The far end of a ceiling track needs a closure that comes off when the robot is taken down. It covers the sawn end face, 76 mm wide and 70 mm high, and shuts the nut slot in the top. Inside the track sit two end stops. Each offers an M6 thread 20 mm in from the end face and 19.5 mm either side of the middle; the thread starts 4.5 mm below the track's top and is 18 mm deep. The same screws that hold this part must clamp the stops up against the track. The stops bear the robot's impact through those screws, so this part need not resist it. It is used indoors, in plain view; 100 a year.

One piece has to face two ways: down over the end of the track, and along its top where the screws are. An L does that. A 4 mm plate covers the end face and the nut slot, and a block 30 mm high reaches 41 mm inward over the top.

Two 6.6 mm holes with 11 mm counterbores, 10 mm deep, sink the M6 heads. That leaves 20 mm under each head, so an M6 × 40 screw passes the track's 4.5 mm top and still has 15.5 mm in the stop's thread.

The plate is too thin to catch a robot and isn't asked to. At 100 a year a tool for this shape wouldn't pay, so it is milled from 6061 lying on its end face, then stood upright for the counterbores. Tumbling suits it to hands and eyes.

The part in OpenSCAD (millimetres):

```openscad
/* End cap. */

$fn = 96;

CLEAR_M6 = 6.6;  // ISO 273 medium
RAIL_W = 76;
RAIL_H = 70;
STOP_HOLE_X = 20;
STOP_HOLE_Y = 19.5;
END_L = 45;
END_T = 4;
END_H = 100;
eps = 0.01;

// A hole going down from the top face.
module drill(d, depth) {
    translate([0, 0, -depth])
        cylinder(d = d, h = depth + eps);
}

difference() {
    rotate([90, 0, 0])
        linear_extrude(height = RAIL_W, center = true)
            polygon([
                [0, 0],
                [END_T, 0],
                [END_T, END_H],
                [END_T - END_L, END_H],
                [END_T - END_L, RAIL_H],
                [0, RAIL_H]
            ]);

    for (y = [-STOP_HOLE_Y, STOP_HOLE_Y])
        translate([-STOP_HOLE_X, y, END_H]) {
            drill(CLEAR_M6, END_H - RAIL_H + eps);
            drill(11, 10);
        }
}
```
